On a drone's landing gear, a level brace ties two leaning legs together. This part makes the joint at each end; 400 a year.

The datum is the point where the two tube axes cross. The leg is a carbon tube 15 mm across that runs straight through. It leans 19.5° from upright, with its top toward the brace. The brace is a carbon tube 12 mm across and ends 15 mm from the crossing point. Neither tube may be drilled.

In a hard landing the brace pulls or pushes with about 100 N. The joint must be adjustable during assembly and then hold its place in wet grass and frost.

Two bores at an odd angle, with slits and screw seats facing different ways, would need a costly mould for only 400 pieces. Nylon powder printing makes them directly, in PA12.

The tubes stay whole here, so each is clamped. The 36 mm sleeve round the leg and the 34 mm arm round the brace have 2.2 mm walls and 0.1 mm of play. An upright slit lets one M3 screw, set between the tubes 11.5 mm from the crossing point, close the sleeve on the leg. A level slit at the arm's mouth is closed by two M3 screws through ears. With separate slits the leg can be fixed before the brace.

If each ear screw pulls only 500 N, the two press 1,000 N on the brace. At a friction coefficient of 0.2 on two sides that holds 400 N, against 100 needed. Recesses give heads and nuts flat seats, and the bores have lead-ins for the tubes.

CAD program (build123d, mm):

```python
"""Brace tee."""

from build123d import *

CLEAR = {2.2: 2.5, 2.5: 2.9, 2.9: 3.3, 3: 3.4, 4: 4.5}  # clearance holes
SPLAY = 19.5
STRUT_D = 15
BRACE_D = 12
SEAT_PLAY = 0.1
TEE_WALL, TEE_L, TEE_SLIT, TEE_EAR_D, TEE_EAR_T, TEE_WAIST = 2.2, 36, 1.2, 9, 9, 15
BRACE_TEE_L, BRACE_TEE_EAR, BRACE_TEE_BOLT, BRACE_SEAT = 34, 11, 11.5, 15
UP, DOWN = (Align.CENTER, Align.CENTER, Align.MIN), (Align.CENTER, Align.CENTER, Align.MAX)
BOTH = (1, -1)
X, Y, Z = Vector(1, 0, 0), Vector(0, 1, 0), Vector(0, 0, 1)


def facing(point, way=Z):
    """The place of a screw or hole at point, with its head toward way."""
    return Plane(origin=point, z_dir=way).location


BRACE_TEE_EARS = [Pos(TEE_EAR_D / 2 - BRACE_TEE_L, s * BRACE_TEE_EAR, TEE_EAR_T / 2) for s in BOTH]
BRACE_TEE_WAIST = facing((-BRACE_TEE_BOLT, TEE_WAIST / 2, 0), Y)


def rods(places, d, length, mode=Mode.ADD):
    with Locations(*places):
        Cylinder(d / 2, length, align=DOWN, mode=mode)


def holes(places, d, depth):
    rods(places, d, depth, Mode.SUBTRACT)


def recesses(places, d, height):
    """Room for a screw's head, above its place."""
    with Locations(*places):
        Cylinder(d / 2, height, align=UP, mode=Mode.SUBTRACT)


def block(x, y, z, mode=Mode.ADD):
    """A box between two values on each axis."""
    with Locations((sum(x) / 2, sum(y) / 2, sum(z) / 2)):
        Box(abs(x[1] - x[0]), abs(y[1] - y[0]), abs(z[1] - z[0]), mode=mode)


def across(width):
    return -width / 2, width / 2


def tube_seat(mouth, d, depth):
    """A tee's bore for a tube, with its lead-in."""
    holes([mouth], d + SEAT_PLAY, depth)
    with Locations(mouth):
        Cone(d / 2, d / 2 + 0.7, 0.7, align=DOWN, mode=Mode.SUBTRACT)


def clamp_holes(ears, waist):
    holes(ears, CLEAR[3], TEE_EAR_T)
    holes([waist], CLEAR[3], TEE_WAIST)
    recesses([waist, waist * facing((0, 0, -TEE_WAIST), -Z)], 8.6, 5)
    recesses([*ears, *[ear * facing((0, 0, -TEE_EAR_T), -Z) for ear in ears]], 7, 6)


leaning, mouth = Rot(0, -SPLAY, 0), facing((-BRACE_TEE_L, 0, 0), -X)
with BuildPart() as tee:
    rods([leaning * Pos(0, 0, TEE_L / 2)], STRUT_D + 2 * TEE_WALL, TEE_L)
    rods([mouth], BRACE_D + 2 * TEE_WALL, BRACE_TEE_L)
    with BuildSketch():
        with Locations((TEE_EAR_D / 2 - BRACE_TEE_L, 0)):
            SlotCenterToCenter(2 * BRACE_TEE_EAR, TEE_EAR_D - 0.4, rotation=90)
    extrude(amount=TEE_EAR_T / 2, both=True)
    for s in BOTH:
        tube_seat(leaning * facing((0, 0, s * TEE_L / 2), Z * s), STRUT_D, TEE_L)
    tube_seat(mouth, BRACE_D, BRACE_TEE_L - BRACE_SEAT + 0.1)
    block((-BRACE_SEAT - 3, 0), across(TEE_SLIT), (-TEE_L, 0), Mode.SUBTRACT)
    block((-BRACE_SEAT - 3, -STRUT_D / 2), across(TEE_SLIT), (0, TEE_L), Mode.SUBTRACT)
    block((-BRACE_TEE_L, -BRACE_SEAT - 6), across(TEE_L), across(TEE_SLIT), Mode.SUBTRACT)
    clamp_holes(BRACE_TEE_EARS, BRACE_TEE_WAIST)

result = tee.part
```
